A relay coil of 5,550 turns of 0.075 mm wire, wound up to 14.2 mm diameter, needs its former. Take the core's axis as datum, starting at the insulating plate that the former's rear end rests on.

The core is 4.5 mm thick. Its head, 7.5 mm across, clamps the front end at 13.85 mm. Two solder tags, 0.9 × 0.4 mm, lie 6.6 mm each side with their tops 9.4 mm below the axis. They are pushed in from the front until they end 0.4 mm from the plate, and must stay firm while the wire is attached.

The plate's curved floor passes forward under the winding, at radii of 7.25 to 8.05 mm and 22° each side of straight down. Within the first 6.8 mm its side walls stand 7.95 mm from the axis (one only 7.3 mm, from 3.7 mm below the axis upward) and its roof 8 mm above.

Live 250 V contacts stand ahead of the coil. Four blades, just as live, stand under the winding, 9.1 to 9.6 mm from the plate, with their tops 9.7 mm below the axis; the plate's floor comes between the middle two and the wire. The relay's floor is 12.8 mm below the axis, with a gap between its ribs from 12.75 to 14.15 mm. The cover's walls are 9 mm each side, and the yoke is 8.8 mm above.

The winding may reach 100 °C. V-0 is required; 1,000,000 a year.

Winding room comes first, then a barrier toward the live contacts. The barrel is 6.3 mm across and the winding space 11.95 mm long, which gives 3.95 × 11.95 = 47 mm². The bare copper takes 5,550 × 0.00442 = 24.5 mm², leaving room for enamel and the gaps between turns.

Glass-filled PBT stays stiff at 100 °C, so thin flanges can hold the wire. It is injection moulded, with two side slides forming the winding space. The flanges therefore thin slightly toward their sides, and the bore opens from 4.6 mm in the middle toward both ends.

The front flange is 16.8 mm wide and reaches down to the relay's floor, in the gap between the ribs. It stands as a wall between winding and contacts. The rear flange is only 14.4 mm wide, to fit between the side walls.

Along its lower edge a bar 1.5 mm thick holds the tags over about 1 mm; the 0.8 mm flange alone would hold 0.3 mm. An arched slot lets the insulating floor through.

CAD program (build123d, mm):

```python
"""Bobbin.

x points forward and z up. The core's axis is at y = 0, z = 23.7, and the insulating plate's face at x = -10.
The holder is that plate with its floor, side walls and roof.
"""

from math import radians, tan
from build123d import *

DRAFT = 0.5
PRESS = 0.08  # interference of the tags in their slots, across their width
PLAY = 0.1
PITCH = 4.4
COLUMNS = [(i - 1.5) * PITCH for i in range(4)]
OUTER_Y = COLUMNS[-1]
FLOOR_Z = 10.9
AXIS_Z = 23.7
YOKE_X = -12.2
YOKE_T = 1.5
YOKE_W = 15.8
YOKE_FACE = YOKE_X + YOKE_T
PIVOT_X = 4.7
CORE_D = 4.5
POLE_T = 0.8
RESIDUAL = 0.05
HOLDER_T = 0.7
HOLDER_Z = (13.3, 32.4)
FLANGE_T, FLANGE_W, FLANGE_Z, PAD_T = 0.8, 16.8, 32, 0.3
BOBBIN_X = (YOKE_FACE + HOLDER_T, PIVOT_X - RESIDUAL - POLE_T)
WINDING_D = 14.2
BARREL_D = 6.3
TAG_W = 0.9
TAG_T = 0.4
TAG_Z = (12.2, 14.3)
TAG_BAR_T = 1.5
APRON_R, APRON_ANGLE = WINDING_D / 2 + 0.15, 22  # the holder's floor between the winding and the live blades under it


def mirrored(half):
    """The corners (u, v, radius) of a symmetric outline, from its right half."""
    return half + [(-u, v, r) for u, v, r in reversed(half)]


def profile(corners):
    """A face from corners (u, v, radius)."""
    with BuildSketch() as sketch:
        Polygon(*[corner[:2] for corner in corners], align=None)
        for u, v, radius in corners:
            if radius:
                fillet(sketch.vertices().sort_by_distance((u, v, 0))[0], radius)
    return sketch.sketch


def patch(u, v, radius=0):
    """A rectangle between two limits each way."""
    (u0, u1), (v0, v1) = sorted(u), sorted(v)
    return profile([(u0, v0, radius), (u1, v0, radius), (u1, v1, radius), (u0, v1, radius)])


def span(width, middle=0):
    return middle - width / 2, middle + width / 2


def extrude_drafted(builder, amount, angle=DRAFT, mode=Mode.ADD):
    """Extrudes the builder's last sketch with draft: it narrows away from its plane."""
    plane = builder.pending_face_planes[0]
    prisms = extrude(amount=amount, mode=Mode.PRIVATE).solids()
    angle = angle if amount > 0 else -angle
    add([prism.draft(prism.faces().filter_by(plane, reverse=True), plane, angle) for prism in prisms], mode=mode)


def apron(grow):
    """Section of the holder's floor, which curves round the underside of the winding."""
    with BuildSketch() as section:
        with Locations((0, AXIS_Z)):
            Circle(APRON_R + HOLDER_T + PLAY + grow)
            Circle(APRON_R - grow, mode=Mode.SUBTRACT)
        foot = AXIS_Z * tan(radians(APRON_ANGLE)) + 3 * grow
        Polygon((0, AXIS_Z), (-foot, 0), (foot, 0), align=None, mode=Mode.INTERSECT)
    return section.sketch


rear, front = BOBBIN_X
half = FLANGE_W / 2
rear_flange = patch(span(WINDING_D + 2 * PLAY), (HOLDER_Z[0] - 0.2, HOLDER_Z[1] - HOLDER_T - PLAY), 0.6)
tag_bar = patch(span(YOKE_W - 0.2), (HOLDER_Z[0] - 0.2, TAG_Z[1] + 0.8), 0.6)
front_flange = profile(mirrored([(half - 2.2, FLOOR_Z, 0.5), (half, FLOOR_Z + 2.2, 0.5), (half, FLANGE_Z, 5)]))
pad = patch(span(FLANGE_W - 1.6), span(FLANGE_W - 1.6, AXIS_Z), 4.2)
with BuildPart() as bobbin:
    for outline, x, thick in ((rear_flange, rear, FLANGE_T), (tag_bar, rear, TAG_BAR_T),
                              (front_flange, front, -FLANGE_T), (pad, front, -FLANGE_T - PAD_T)):
        with BuildPart():  # each flange thins toward its sides
            with BuildSketch(Plane.YZ.offset(x)):
                add(outline)
            extrude(amount=thick)
            edge = x + thick - half * tan(radians(DRAFT)) * thick / abs(thick)
            with BuildSketch():
                Polygon((x, -half), (edge, -half), (x + thick, 0), (edge, half), (x, half), align=None)
            extrude(amount=FLANGE_Z, dir=(0, 0, 1), mode=Mode.INTERSECT)
    with Locations(Location(((rear + front) / 2, 0, AXIS_Z), (0, 90, 0))):
        Cylinder(BARREL_D / 2, front - rear)
    for reach in span(front - rear):  # the bore opens toward both ends
        with BuildSketch(Plane(((rear + front) / 2, 0, AXIS_Z), z_dir=(1, 0, 0))):
            Circle((CORE_D + PLAY) / 2)
        extrude_drafted(bobbin, reach, -DRAFT, mode=Mode.SUBTRACT)
    with BuildSketch(Plane.YZ.offset(rear)):  # slots for the tags and for the holder's floor
        with GridLocations(2 * OUTER_Y, 0, 2, 1):
            add(patch(span(TAG_W - PRESS), (TAG_Z[1] - TAG_T, TAG_Z[1])))
        add(apron(PLAY))
    extrude(amount=TAG_BAR_T, mode=Mode.SUBTRACT)

result = bobbin.part
```
